- A small gear between a worm wheel and the next wheel of a blind drive's reducer; we need 50,000 a year.
- Datum: face of the rear bearing, measured forward along the axis.
- It drives a sintered wheel of 24 teeth, module 0.7, shift −0.5, 20° pressure angle, 2.4 mm wide, at 0.45 to 2.85 mm. Centres 11.55 mm; reduction 24 to 9.
- It carries an acetal worm wheel at 3.55 to 7.55 mm, which must never slip on it. The wheel's front 1 mm is its own closing face.
- Both turn with a steel grooved pin, Ø2, raised to 2.06 in its middle third. The front bearing's face is at 7.7 mm.
- Torque 0.10 N m at a stall; 260 rpm; greased.

At a stall the teeth carry 0.10 N m / 3.15 mm, about 32 N, over a width of 2.4 mm. With a form factor near 0.3 that is some 63 MPa. Acetal would be at its limit, so the pinion is steel.

Its outline is the same over the whole length, which suits pressing and sintering: one die, two flat faces, no step. The bore is then reamed to 2 mm for the pin, and the part is oiled.

Nine plain teeth would be undercut. A profile shift of +0.5 avoids this and matches the wheel's −0.5, so the centres stay at 11.55 mm. The tips are cut back by 0.1 mm, since shifted teeth run to a point.

The pinion is 6.4 mm long, more than its mesh needs. The last 3 mm of teeth enter the worm wheel and key it, so torque doesn't depend on friction. It stops at the wheel's closing face and floats 0.15 mm from the rear bearing.

The part in CadQuery (millimetres):

```python
"""First pinion. Steel, since it takes a stall and a pull on the chain; its teeth run on into the worm wheel and key it.

Drawn from its own rear face at Z 0, with Z forward; the rear bearing's face, the brief's datum, is at Z -0.15.
The names that end in _Z are depths in the whole drive, where that bearing's face is at 9.
"""

import math
import cadquery as cq

FIRST_PINION = (9, 0.7, 0.5, 20)
BACKLASH = 0.08
END_PLAY, WHEEL_GAP = 0.15, 0.7  # each gear floats by the end play either way; wheels that overlap stay 0.4 apart at the least
OUTPUT_Z, OUTPUT_W, MIDDLE_W, WORM_WHEEL_W, WHEEL_WEB = 5.75, 3, 2.4, 4, 1
MIDDLE_WHEEL_Z = OUTPUT_Z + OUTPUT_W + WHEEL_GAP
MIDDLE_FACE = MIDDLE_WHEEL_Z + MIDDLE_W
FIRST_Z, WORM_WHEEL_Z = MIDDLE_WHEEL_Z - 2 * END_PLAY, MIDDLE_FACE + WHEEL_GAP
WHEEL_FACE = WORM_WHEEL_Z + WORM_WHEEL_W
FIRST_PINION_W = WHEEL_FACE - WHEEL_WEB - FIRST_Z
SPINDLE_D = 2


def bore(end, d, lead=0.3):
    """A straight hole from Z 0 to depth end, with a lead-in."""
    r = d / 2
    return (
        cq.Workplane("XZ")
        .polyline([(0, 0), (r + lead, 0), (r, lead), (r, end), (0, end)])
        .close()
        .revolve(360, (0, 0), (0, 1))
    )


def tip_r(gear):
    """A small pinion's tips are shortened, so that they keep a land."""
    count, module, shift, pressure_angle = gear
    return (count / 2 + 1 + shift - 0.15 * (count < 12)) * module


def teeth(gear):
    """An involute gear's outline, with a tooth on its X axis."""
    count, module, shift, pressure_angle = gear
    pitch, angle = count * module / 2, math.radians(pressure_angle)
    base, root, tip = pitch * math.cos(angle), pitch - (1.25 - shift) * module, tip_r(gear)
    involute = lambda a: math.tan(a) - a
    thick = module * (math.pi / 2 + 2 * shift * math.tan(angle)) - BACKLASH / 2
    flank = lambda r: thick / (2 * pitch) + involute(angle) - involute(math.acos(min(base / r, 1)))
    # Below the mating tooth's reach the flank flares into the root
    knee = max(base, root + 0.45 * module)
    half = lambda r: flank(r) + 0.12 * module / root * max((knee - r) / (knee - root), 0) ** 2
    step = 2 * math.pi / count
    at = lambda r, a: (r * math.cos(a), r * math.sin(a))

    outline = cq.Workplane("XY").moveTo(*at(root, -half(root)))
    for k in range(count):
        middle = k * step
        for r0, r1 in [(root, knee), (knee, tip)]:
            r = (r0 + r1) / 2
            outline = outline.threePointArc(at(r, middle - half(r)), at(r1, middle - half(r1)))
        outline = outline.threePointArc(at(tip, middle), at(tip, middle + half(tip)))
        for r0, r1 in [(tip, knee), (knee, root)]:
            r = (r0 + r1) / 2
            outline = outline.threePointArc(at(r, middle + half(r)), at(r1, middle + half(r1)))
        outline = outline.threePointArc(
            at(root - 0.03, middle + step / 2), at(root, middle + step - half(root))
        )
    return outline.close()


result = teeth(FIRST_PINION).extrude(FIRST_PINION_W).cut(bore(FIRST_PINION_W, SPINDLE_D))
```
